- Job: the fixed end stop for the base axis of a welding robot. A lug on the turning part runs against it if the control fails.
- It stands in a cast iron base, in a hole 30 mm in diameter and 30 deep. The flat face round the hole is the datum.
- A bought polyurethane sleeve, 60 outside, 30 bore and 36 high, sits on that face around the pin and must not climb off.
- Worst load: 5.2 kN sideways, 23 mm above the face, from either side.
- A steel plate sweeps over the spot 44 mm above the face.
- Spatter and dust. Nobody should have to retighten it.
- 300 a year.

The load bends the pin where it leaves the base. 5200 N x 23 mm on a 30 mm round gives 45 MPa, which C45 carries without heat treatment. A turned pin is enough, blackened against rust.

I hold it by a press fit, so there is no thread to work loose. The shank is 30.06 in the 30 mm hole and 30 deep, with a 1.5 mm long lead at its tip to start it straight. The same diameter runs on through the sleeve, so one cut serves both.

A head 38 across keeps the sleeve down. It has to be thin, because the plate passes at 44 mm. At 4 mm thick its top is at 40. The head is also much narrower than the sleeve, so the lug can squeeze 11 mm of polyurethane before it could touch steel. The sleeve goes on from below before the pin is pressed in.

CAD program (CadQuery, mm):

```python
"""J1 stop pin."""

import cadquery as cq

STOP_PIN_D = 30
STOP_PIN_SEAT = 30
STOP_SLEEVE_H = 36
PRESS = 0.06
STOP_PIN = [
    (0, -STOP_PIN_SEAT),
    (STOP_PIN_D - 1, -STOP_PIN_SEAT),
    (STOP_PIN_D + PRESS, 1.5 - STOP_PIN_SEAT),
    (STOP_PIN_D + PRESS, STOP_SLEEVE_H),
    (38, STOP_SLEEVE_H),
    (38, STOP_SLEEVE_H + 3),
    (36, STOP_SLEEVE_H + 4),
    (0, STOP_SLEEVE_H + 4),
]

pin = (
    cq.Workplane("XZ")
    .polyline([(diameter / 2, level) for diameter, level in STOP_PIN])
    .close()
    .revolve(360, (0, 0, 0), (0, 1, 0))
)

result = pin
```
